This shaft carries the rotor, brake hub and encoder of a 750 W servo motor. Stations are in mm behind the mounting face. The output end is 16 h6 from −40 to −3.5, with a 5 × 5 × 30 key. A 20 mm bore bearing sits from 6 to 20, held in front by a 20 × 1.2 circlip. Two magnet cores, bored 20, fill 30.5 to 94.5 on one 3 × 3 × 36 key. A fixed brake magnet with a 20 mm hole surrounds 113 to 133. A brake hub, bored 16, lies from 138.45 to 146.95 on a 4 × 4 × 8 key; then come a 0.5 mm shim and a bearing of 15 mm bore, 11 wide.

A 6 mm encoder stub enters the tail down to 154.95 and is drawn in by an M3 screw. The load is 392 N radial, 5 mm from the tip, 147 N axial and 7.16 N m, at up to 5,000 rpm. Yearly need: 20,000.

Everything is threaded on from one end or the other, so the diameters fall away both ways from a 26 mm collar between front bearing and cores. The collar stops both.

C45 bar is turned, its keyways are milled, and the seats are ground between centres. Bending is worst at the output keyway's inner end: 392 N × 27.5 mm on about 315 mm³ gives 34 MPa, low for this steel.

The core and hub seats are 0.02 mm over their bores. The last 4 mm of each is 0.04 mm under, so a keyway finds its key before the press begins. Between them an 18 mm waist clears the brake magnet by 1 mm all round.

The output keyway is open at the tip. The tail has a 6 mm bore with an M3 thread in its floor, and the bore's 60° mouth doubles as the grinding centre, which puts the encoder true to the bearing seats.

The model, in FreeCAD:

```python
"""Shaft."""

import math
import FreeCAD as App
import Part
from FreeCAD import Vector

NECK_L = 15
FRAME_L = 90
S_FRAME = NECK_L
S_BRACKET = S_FRAME + FRAME_L
CHAMFER = 0.5
THREADS = {2: (0.4, 1.6, 2.2), 2.5: (0.45, 2.05, 2.7), 3: (0.5, 2.5, 3.4), 4: (0.7, 3.3, 4.5)}
DRILL_POINT = 140
FRONT_BEARING = (20, 47, 14, 28.6)  # 6204
REAR_BEARING = (15, 35, 11, 21.4)  # 6202
STUB_BEARING = (6, 12, 4, 8.2)  # MR126
S_FRONT_BEARING = 6
S_RETAINER = S_FRONT_BEARING + FRONT_BEARING[2]
CLIP_GROOVE = 19
CLIP_SLOT = 1.3
SHEET, SHEETS = 0.5, 128
STACK_L = SHEET * SHEETS
S_STACK = 30.5
CORE_SEAT = 20
CORE_PRESS = 0.02
CORE_KEY = (3, 3, 36, 1.8)
SEAT_LEAD, LEAD_PLAY = 4, 0.04  # the end of each keyed seat is a slip fit, so that the keyway finds its key before the press begins
WEB_Z = 5.5
WEB_T = 2.5
S_BRAKE = S_BRACKET + WEB_Z + WEB_T
BRAKE_L = 20
AIR_GAP = 0.15  # between the brake magnet and the plate that it draws
ARMATURE_T = 4.8
LINING_H = 0.5
S_ARMATURE = S_BRAKE + BRAKE_L + AIR_GAP
S_DISC = S_ARMATURE + ARMATURE_T
HUB_L = 8.5
HUB_SEAT = 16
HUB_PRESS = 0.02
SHIM_T = 0.5
HUB_KEY = (4, 4, 8, 2.5)
S_HUB = S_DISC + LINING_H
S_SHIM = S_HUB + HUB_L
S_REAR_BEARING = S_SHIM + SHIM_T
S_WAVE = S_REAR_BEARING + REAR_BEARING[2]
SHAFT_D, SHAFT_OUT = 15.99, 40
SHOULDER_D, SHOULDER_OUT = 19.8, 3.5
KEY = (5, 5, 30, 3)  # width, height, length, depth in the shaft
KEYWAY_L = 32.5
KEY_GRIP = 0.03
CENTRE_HOLE_D, CENTRE_HOLE_ANGLE = 2.5, 60
COLLAR_D, WAIST_D, TAIL_D, BEARING_FIT = 26, 18, 12, 0.01
S_TAIL = S_WAVE + 2.5
TAIL_BORE_DEEP, TAIL_MOUTH, TAIL_THREAD = 6, 7.5, 6  # takes the encoder's stub shaft; its 60 degree mouth is the centre for grinding
S_STUB = S_TAIL - TAIL_BORE_DEEP


def half_section(points):
    """The (r, z) profile of a round feature."""
    corners = [Vector(r, 0, z) for r, z in points]
    return Part.Face(Part.makePolygon(corners + corners[:1]))


def drill_depth(size, thread):
    return thread + 3 * THREADS[size][0]


def tapped_hole(size, thread):
    """A blind tapped hole that runs from z = 0 down, with the drill's point."""
    r, deep = THREADS[size][1] / 2, drill_depth(size, thread)
    point = r / math.tan(math.radians(DRILL_POINT / 2))
    profile = half_section([(0, 0), (size / 2, 0), (size / 2, -thread), (r, -thread), (r, -deep), (0, -deep - point)])
    return profile.revolve(Vector(0, 0, 0), Vector(0, 0, 1), 360)


def ring(outside, bore, length):
    return Part.makeCylinder(outside / 2, length).cut(Part.makeCylinder(bore / 2, length))


def keyway(width, length, height, floor, station):
    """A round-ended slot along the shaft, from x = floor outwards, centred on the station."""
    r = width / 2
    low, high = station - length / 2 + r, station + length / 2 - r
    a, b = Vector(floor, r, low), Vector(floor, r, high)
    c, d = Vector(floor, -r, high), Vector(floor, -r, low)
    edges = [
        Part.LineSegment(a, b).toShape(),
        Part.Arc(b, Vector(floor, 0, high + r), c).toShape(),
        Part.LineSegment(c, d).toShape(),
        Part.Arc(d, Vector(floor, 0, low - r), a).toShape(),
    ]
    return Part.Face(Part.Wire(edges)).extrude(Vector(height, 0, 0))


def step(diameter, station, way, size=CHAMFER):
    """A chamfered outer corner of the shaft; way is where the metal lies."""
    corner = [(diameter / 2 - size, station), (diameter / 2, station + way * size)]
    return corner[::way]


FRONT_SEAT_D, REAR_SEAT_D = FRONT_BEARING[0] + BEARING_FIT, REAR_BEARING[0] + BEARING_FIT
CORE_SEAT_D, HUB_SEAT_D = CORE_SEAT + CORE_PRESS, HUB_SEAT + HUB_PRESS
S_CLIP = S_FRONT_BEARING - CLIP_SLOT
S_CORE_END = S_STACK + STACK_L
SHAFT_FRONT = [*step(SHAFT_D, -SHAFT_OUT, 1), (SHAFT_D / 2, -SHOULDER_OUT), *step(SHOULDER_D, -SHOULDER_OUT, 1, 0.3), (SHOULDER_D / 2, S_FRONT_BEARING),
               *step(FRONT_SEAT_D, S_FRONT_BEARING, 1, 0.1)[1:], (FRONT_SEAT_D / 2, S_RETAINER), *step(COLLAR_D, S_RETAINER, 1, 0.3)]
CORE_LEAD_D, HUB_LEAD_D = CORE_SEAT - LEAD_PLAY, HUB_SEAT - LEAD_PLAY
S_CORE_LEAD, S_HUB_LEAD = S_CORE_END - SEAT_LEAD, S_SHIM - SEAT_LEAD
SHAFT_REAR = [*step(COLLAR_D, S_STACK, -1, 0.3), (CORE_SEAT_D / 2, S_STACK), (CORE_SEAT_D / 2, S_CORE_LEAD), (CORE_LEAD_D / 2, S_CORE_LEAD + CHAMFER), (CORE_LEAD_D / 2, S_CORE_END),
              (WAIST_D / 2, S_CORE_END + 1.5), *step(WAIST_D, S_HUB, -1, 0.1), (HUB_SEAT_D / 2, S_HUB), (HUB_SEAT_D / 2, S_HUB_LEAD), (HUB_LEAD_D / 2, S_HUB_LEAD + CHAMFER),
              (HUB_LEAD_D / 2, S_SHIM - CHAMFER), (REAR_SEAT_D / 2, S_SHIM), (REAR_SEAT_D / 2, S_WAVE), (TAIL_D / 2, S_TAIL)]
CENTRE_SLOPE = math.tan(math.radians(CENTRE_HOLE_ANGLE / 2))
CENTRE_HOLE_DEEP = CENTRE_HOLE_D / 2 / CENTRE_SLOPE
TAIL_BORE = [(TAIL_MOUTH / 2, S_TAIL), (STUB_BEARING[0] / 2, S_TAIL - (TAIL_MOUTH - STUB_BEARING[0]) / 2 / CENTRE_SLOPE), (STUB_BEARING[0] / 2, S_STUB)]
S_HUB_KEY, S_CORE_KEY = S_HUB + HUB_L / 2, S_CORE_END - CHAMFER - CORE_KEY[2] / 2
SUNK_KEYS = [(CORE_KEY, CORE_SEAT, S_CORE_KEY), (HUB_KEY, HUB_SEAT, S_HUB_KEY)]

profile = half_section([(0, CENTRE_HOLE_DEEP - SHAFT_OUT), (CENTRE_HOLE_D / 2, -SHAFT_OUT), *SHAFT_FRONT, *SHAFT_REAR, *TAIL_BORE, (0, S_STUB)])
shaft = profile.revolve(Vector(0, 0, 0), Vector(0, 0, 1), 360)
shaft = shaft.cut(ring(COLLAR_D, CLIP_GROOVE, CLIP_SLOT).translated(Vector(0, 0, S_CLIP)))
shaft = shaft.cut(keyway(KEY[0] - KEY_GRIP, 2 * KEYWAY_L, KEY[1], SHAFT_D / 2 - KEY[3], -SHAFT_OUT))  # open at the tip
for (width, height, length, deep), seat, station in SUNK_KEYS:
    shaft = shaft.cut(keyway(width - KEY_GRIP, length, height, seat / 2 - deep, station))
shaft = shaft.cut(tapped_hole(3, TAIL_THREAD).translated(Vector(0, 0, S_STUB)))

result = shaft.removeSplitter()
Part.show(result)
```
